- Carries a junction box of about 1 kg, 140 x 116 mm, on a cabinet roof.
- From the box's centre, the roof has M4 nuts at x = ±50, y = ±40 and at x = ±15, y = ±80. A 10 mm high spacer stands on each.
- The box's flat floor rests on the bracket and shares the four inner screws.
- A cable passes up the centre. The box's grommet hangs 1.5 mm below its floor, 26.4 mm across.
- The bracket must stay put when the box is taken off.
- 300 a year. Hands reach round it; splashes are possible.

The box and its bracket need separate screws, so the plate is a cross. A 116 x 96 mm middle lies under the box. An 80 x 180 mm strip sticks out 32 mm past each long side of the box. The four screws in those ears hold the bracket when the box is off.

Flat 2 mm sheet is enough for 1 kg on eight spacers. The centre hole is 32 mm, which clears the grommet's lip by 2.8 mm all round and so lets the box lie flat. The spacers leave 10 mm free below, so the lip sets no least thickness for the sheet. Screw holes are 4.8 mm, since eight nuts have to line up.

It is cut from galvanised sheet, so it needs no paint. The edges are broken by hand, because tumbling would wear the zinc.

The model, in FreeCAD:

```python
"""Box bracket."""

import FreeCAD as App
import Part
from FreeCAD import Vector

CLEAR = {2.5: 2.9, 3: 3.4, 4: 4.5, 5: 5.5, 6: 6.6, 8: 9, 10: 11, 12: 13.5}
EDGE_BREAK = 0.3  # on the cut edges of sheet and plate that a hand meets
SHEET = 2
BOX_SCREWS = (100, 80)
BOX_EARS = (80, 180)
BOX_EAR_SCREWS = (30, 160)
HARNESS_HOLE = 25
DOWN = Vector(0, 0, -1)


def corners(span, z=0):
    return [Vector(a * span[0] / 2, b * span[1] / 2, z) for a in (-1, 1) for b in (-1, 1)]


def across(edge, thick=SHEET):
    return isinstance(edge.Curve, Part.Line) and abs(edge.Length - thick) < 1e-4


def rounded_plate(width, height, radius):
    plate = Part.makeBox(width, height, SHEET, Vector(-width / 2, -height / 2, 0))
    return plate.makeFillet(radius, [edge for edge in plate.Edges if across(edge)])


def bore(part, places, d, deep):
    return part.cut([Part.makeCylinder(d / 2, deep, place, DOWN) for place in places])


def break_edges(part, thick=SHEET):
    """Chamfers the outline of a sheet or plate, on both its faces. Holes for screws, nuts and panel devices come after it, and stay square."""
    return part.makeChamfer(EDGE_BREAK, [edge for edge in part.Edges if not across(edge, thick)])


part = rounded_plate(BOX_SCREWS[0] + 16, BOX_SCREWS[1] + 16, 5)
part = part.fuse(rounded_plate(*BOX_EARS, 5)).removeSplitter()
part = break_edges(part)
part = bore(part, corners(BOX_SCREWS, SHEET) + corners(BOX_EAR_SCREWS, SHEET), CLEAR[4] + 0.3, SHEET)
part = bore(part, [Vector(0, 0, SHEET)], HARNESS_HOLE + 7, SHEET)  # clears the box's grommet

result = part
Part.show(result)
```
